Needed: 600 a year of a support that holds a carrier roller under the top run of a mower's rubber track.

- It stands on a track beam 110 mm wide, whose top is flat for 90 mm between long edges rounded to 10. Heights are from that top.
- The roller's axis lies across the beam, 49.6 high.
- The roller is 120 in diameter and 32 wide, so it dips below the beam's top, into a slot 130 × 42 in the beam.
- Its fixed axle is 99.4 long, with an M12 thread in each end. The bolts must clamp it.
- The track's guide lugs pass 87 above the beam, up to 38 either side of the middle.
- Load: about 250 N down, from the track's weight and a lump carried under it.
- Mud, stones and water.

The load is small; what shapes this part is the roller that has to sink through it. A U folded from 5 mm S235 does that in one piece: two legs for the axle and a base that lies on the beam. The base has the same 130 × 42 mm slot as the beam, so the roller turns freely and mud falls through.

The legs stand 100 mm apart inside. The axle slides in with 0.6 mm to spare, and the bolts then draw the legs shut on it. Each leg has a 13 mm hole, 49.6 mm up.

The legs end 22 mm above the axis, about 16 mm under the guide lugs. They are 170 mm long for the first 30 mm of height and then taper towards the top, which keeps a long weld without needless plate.

The bracket is laser cut, folded and tumbled, then coated with the frame.

The model, in CadQuery:

```python
"""Roller bracket. x is across the beam, y along it, z up from the ground; the beam's top is at z = 188."""

from math import acos, atan2, cos, dist, sin
import cadquery as cq

CLEAR = {3: 3.4, 4: 4.5, 5: 5.5, 6: 6.6, 8: 9, 10: 11, 12: 13}  # clearance holes, ISO 273
PLATE = 5
TRACK_T = 38
SPROCKET_R = 137
SPROCKET = (117, TRACK_T + SPROCKET_R)  # it stands on the ground run, so that the machine climbs 45 degrees without rearing
WHEEL_R = 60
IDLER_R = 122
IDLER, ROLLER_Y = (1040, TRACK_T + IDLER_R), 560
BEAM_W = 110
BEAM_Z = (78, 188)
WHEEL_SLOT = 42
ROLLER_BRACKET_L = 150


def runs(wheels):
    """Angle of the outward normal of each straight run round wheels (u, v, r), anticlockwise; r < 0 presses from outside."""
    return [atan2(b[1] - a[1], b[0] - a[0]) - acos((a[2] - b[2]) / dist(a[:2], b[:2])) for a, b in zip(wheels, wheels[1:] + wheels[:1])]


TRACK_WHEELS = [(*SPROCKET, SPROCKET_R), (*IDLER, IDLER_R)]
TOP_RUN = runs(TRACK_WHEELS)[-1]
ROLLER = (ROLLER_Y, SPROCKET[1] + (SPROCKET_R - WHEEL_R - (ROLLER_Y - SPROCKET[0]) * cos(TOP_RUN)) / sin(TOP_RUN))


def make_roller_bracket():
    w, end, low, top = BEAM_W / 2, ROLLER_BRACKET_L / 2 + 10, BEAM_Z[1], ROLLER[1] + 22
    inside = (
        cq.Workplane("XY", origin=(0, 0, low + PLATE))
        .box(BEAM_W - 2 * PLATE, 2 * end, top - low, centered=(True, True, False))
        .edges("|Y and <Z")
        .fillet(PLATE)
    )
    channel = (
        cq.Workplane("XY", origin=(0, 0, low))
        .box(BEAM_W, 2 * end, top - low, centered=(True, True, False))
        .edges("|Y and <Z")
        .fillet(2 * PLATE)
        .cut(inside)
    )
    side = (
        cq.Workplane("YZ")
        .polyline([(end, low), (end, low + 30), (25, top), (-25, top), (-end, low + 30), (-end, low)])
        .close()
        .extrude(w, both=True)
        .edges("|X and (not <Z) and (not >Z)")
        .fillet(5)
        .edges("|X and >Z")
        .fillet(15)
    )
    axle = cq.Workplane("YZ").center(0, ROLLER[1]).circle(CLEAR[12] / 2).extrude(w, both=True)
    slot = cq.Workplane("XY", origin=(0, 0, low)).slot2D(2 * WHEEL_R + 10, WHEEL_SLOT, 90).extrude(PLATE)
    return channel.intersect(side).cut(axle).cut(slot)


result = make_roller_bracket()
```
